As a carriage travels at up to 300 mm/s, this roller lifts a stainless sealing strip, 56 mm wide and 0.1 mm thick, over it, bearing 3 to 9 N. It turns on a fixed steel axle of 3 mm diameter whose centre is 3.5 mm below the strip, in a pocket 31 mm wide that leaves 4 mm from the axle's centre to its floor and inner wall. Lubrication cannot be relied on, and the strip must not be scratched or creased. The yearly need is 120.

Running dry against steel, inside and out, points to acetal. It slides on the axle without a bush and is softer than the strip.

The axle height gives a diameter of 7 mm, which leaves 0.5 mm to the pocket. The length is 30 mm, with 0.5 mm free at each end. The bore is 3.1 mm, so the wall is 1.95 mm.

At 300 mm/s the roller turns 300 / (π x 7) = 13.6 times a second, and the bore slides at 0.13 m/s. The pressure is 9 / (3 x 30) = 0.1 MPa. Their product, 0.013 MPa m/s, is mild for dry acetal.

The roller is narrower than the strip, so its ends run under the sheet. A 0.5 mm chamfer keeps them from marking it. Ground rod already has the outside diameter, so turning only faces, drills, chamfers and parts it.

The part in CadQuery (millimetres):

```python
"""Strip roller."""

import cadquery as cq

ROLLER_D = 7
ROLLER_L = 30
ROLLER_CHAMFER = 0.5
AXLE_D = 3

result = (
    cq.Workplane("XY")
    .circle(ROLLER_D / 2)
    .extrude(ROLLER_L)
    .edges("%CIRCLE")
    .chamfer(ROLLER_CHAMFER)
    .cut(cq.Workplane("XY").circle((AXLE_D + 0.1) / 2).extrude(ROLLER_L))
)
```
